One step of a DIN rail device has no terminals and needs closing. Measure back from the cover's face, outward from its inner seam, and sideways from its middle.

- The step is 18 mm wide, 11.25 mm outward and 20.8 mm deep, open to the front.
- A live circuit board reaches in, 4.1 to 5.7 mm left of the middle, up to 1.5 mm behind the face and 8.75 mm outward.
- The housing's sides carry ribs 0.7 mm high along the seam, over the rearmost 13 mm and out to 8.25 mm sideways. They also carry rear lips 2.2 mm high from 8.2 mm outward. Their inner faces stand 7.9 mm from the middle at the face and 7.6 mm at the back of the step.
- The front cap's edge, 15.6 mm wide, comes down to face level from 0.1 to 1.6 mm inward of the seam. It can hold down the cover's inward end; only the lips can keep the cover from sliding outward or tipping out.
- The terminal cover behind has a ledge 14.6 mm wide, 20.8 mm behind the face and from 8.95 to 11.25 mm outward. This cover must hold it down.
- A land 0.9 mm forward of the face repeats the scallops of the terminals elsewhere: 5.4 mm wide, cut down to the face, 8 mm apart, round centres 4.1 mm outward.
- Flame class V-0. 100,000 a year.

The board needs the space inside, so this is a hollow shell, open at the back and toward the seam. It is injection moulded in PC-ABS V0; it holds no terminals.

The skin behind the scallops is 1.2 mm thick, which leaves 0.3 mm before the board's edge. Inside and outside are drafted alike, so the side walls stay at about 1.4 mm and the outer wall at 1.5 mm from front to back, and shrink evenly. Only along the seam, where the skirts join them, are the sides 2.7 mm thick, and they may sink there. Inner corners have a radius of 0.75 mm, save those at the skirts, which are sharp. The skirts are 20.8 mm deep and would drag in the mould if they were straight, so their outer faces and inward ends have 0.5 degrees too. This brings each outer face in by 0.18 mm at the front, and the ends run 2.5 mm past the seam at the back. The steel of the grooves for the ribs draws out to the rear, so they widen toward the back by 0.12 mm on each face, which gives the ribs up to 0.22 mm of play there. They stay at least 0.08 mm outside the skirts, whose faces lean the other way.

A ledge 1.2 mm thick runs 2.3 mm past the seam, under the cap's edge, and this and the housing's lips hold the cover without a clip. The rear edge of the outer wall holds down the ledge of the terminal cover behind. Skirts on both sides lie behind the side seams that run front to back, and block the straight way to the live board there. The sides' rear seams have none: through them the board is only 3.3 mm from the outside, 2.2 mm short of the 5.5 mm that live mains metal needs. The board's designer is asked, before this is made, to clear the board's left face of copper and solder from 14 to 25 mm behind the cover's face, from 4 mm inward of the seam to the board's outward edge, and its right face over the outermost 2.5 mm of that length. Two more ways are short. Under the cap's edge it is 0.9 mm down beside the land, 2.2 mm along the ledge and 1.1 mm on to the board, 4.2 mm in all. Round the skirts, ahead of the ribs, it is 5.1 mm. So the board's designer is asked to clear the board from 1 to 5 mm inward of the seam as well, on its left face to 10 mm behind the cover's face and on its right to 2.5 mm. Grooves 0.8 mm deep at the front and 0.9 mm at the back take the housing's ribs, with 0.1 mm of play at the front, so the cover also keeps the sides from spreading. Rear notches take the lips with 0.1 mm of play outward, so the cover can neither slide nor tip out.

The part in build123d (millimetres):

```python
"""Blank cover."""

from math import radians, tan
from build123d import *

WIDTH, HEIGHT, DEPTH, NOSE = 18, 90, 65.5, 45
DRAFT, PLAY, RUN_PLAY = 0.5, 0.1, 0.2
SLOPE = tan(radians(DRAFT))
WALL, SIDE_WALL = 1.5, 1                        # the sides thicken toward the back with the core's draft
STEP_H, STEP_D = (HEIGHT - NOSE) / 4, 20.8      # one terminal step
LIP_AT, LIP_D = 8.2, 2.2                        # the lip on each step that keeps its cover from tipping out
KEY_X, KEY_H, KEY_L = 8.25, 0.7, 13             # keys along the steps, by which the covers keep the sides from spreading
INSIDE_R = WALL / 2                             # where two walls meet
LEAD = 0.3                                      # chamfer of edges that must find their way in assembly
FLOOR = -5.5
BACK = FLOOR - WALL                             # inner face of the back wall
CAP_IN = WALL - DEPTH                           # inner face of the cap
SEAM = CAP_IN + 0.8                             # where its rim meets the body
MOUTH_X = WIDTH / 2 - SIDE_WALL                         # inner face of the sides at the seam,
ROOT_X = MOUTH_X - PLAY - (BACK - SEAM) * SLOPE         # and at the back wall
POLE_PITCH = 8
SCREW_Z = 4.1
SCALLOP_W, LAND_H, RAMP_FROM, RAMP_TO, EDGE_R = 5.4, 0.9, 6.7, 9.3, 0.4
SKIN = 1.2
LEDGE = 2.3
SKIRT_X = 6.1                                   # skirts behind the side seams that run front to back: 5.5 mm from live metal to the outside there, once the board is cleared beside them
POLES_X, LEDGE_X = (-POLE_PITCH / 2, POLE_PITCH / 2), ROOT_X - PLAY


def box(x, y, z, mode=Mode.ADD):
    """A block between two values of each coordinate."""
    with Locations((sum(x) / 2, sum(y) / 2, sum(z) / 2)):
        Box(*(abs(b - a) for a, b in (x, y, z)), mode=mode)


def across(y):
    """A sketch plane (x, z) at this depth, facing the front."""
    return Plane.XZ.offset(-y)


def cover_notches():
    """Room for the body's two lips."""
    with BuildPart() as notches:
        for side in -1, 1:
            box((side * LEDGE_X, side * WIDTH), (STEP_D - LIP_D - RUN_PLAY, STEP_D), (LIP_AT - PLAY, 2 * STEP_H))
    return notches.part


def cover_block():
    """The outside that the terminal covers and the blank share."""
    with BuildPart() as block:
        with BuildSketch(across(STEP_D)):
            with Locations((0, STEP_H / 2 + PLAY / 4)):
                Rectangle(WIDTH, STEP_H - PLAY / 2)
        extrude(amount=STEP_D + LAND_H, taper=DRAFT)
        with BuildSketch(Plane.YZ):
            Polygon((-LAND_H, RAMP_FROM), (0, RAMP_TO), (0, STEP_H), (-LAND_H, STEP_H), align=None)
        extrude(amount=WIDTH, both=True, mode=Mode.SUBTRACT)
        rim = [e for e in block.edges() if e.center().Y < PLAY and e.center().Z > 1 and abs(e.center().X) > ROOT_X]
        fillet(rim + [e for e in block.edges() if e.center().Z > STEP_H - 1 and e.center().Y < STEP_D - 1], EDGE_R)
        with BuildSketch(across(0)):                                    # scallops round the screws
            with Locations(*[(x, SCREW_Z + STEP_H / 2) for x in POLES_X]):
                SlotCenterToCenter(STEP_H, SCALLOP_W, rotation=90)
        extrude(amount=LAND_H, mode=Mode.SUBTRACT)
        add(cover_notches(), mode=Mode.SUBTRACT)
        with BuildSketch(across(STEP_D)):                               # ledge that the next piece forward holds down, and skirts once hollowed
            with Locations((0, 1)):
                Rectangle(2 * LEDGE_X, 1 + LEDGE + STEP_D * SLOPE, align=(Align.CENTER, Align.MAX))
        extrude(amount=STEP_D, taper=DRAFT)
        groove_in, groove_out = LEDGE_X + RUN_PLAY, KEY_X + PLAY        # grooves for the body's keys, drafted to the rear and clear of the skirts
        with BuildSketch(across(STEP_D - KEY_L - LEAD)):
            with Locations(*[(side * (groove_in + groove_out) / 2, (KEY_H + PLAY) / 2) for side in (-1, 1)]):
                Rectangle(groove_out - groove_in, KEY_H + PLAY)
        extrude(amount=-STEP_D, taper=-DRAFT, mode=Mode.SUBTRACT)
    return block.part


def blank_hollow():
    """The blank is hollow from the back"""
    with BuildPart() as hollow:
        with BuildSketch(across(SKIN)):
            half = [(SKIRT_X, -2 * LEDGE), (SKIRT_X, KEY_H + 1), (ROOT_X, KEY_H + 2), (ROOT_X, STEP_H - WALL - 2 * PLAY)]
            Polygon(*half, *[(-x, z) for x, z in reversed(half)], align=None)
        extrude(amount=-STEP_D, taper=-DRAFT)
        fillet([e for e in hollow.edges() if e.center().Y < STEP_D and e.center().Z > STEP_H / 3], INSIDE_R)
    return hollow.part


with BuildPart() as blank:
    add(cover_block())
    add(blank_hollow(), mode=Mode.SUBTRACT)

result = blank.part
```
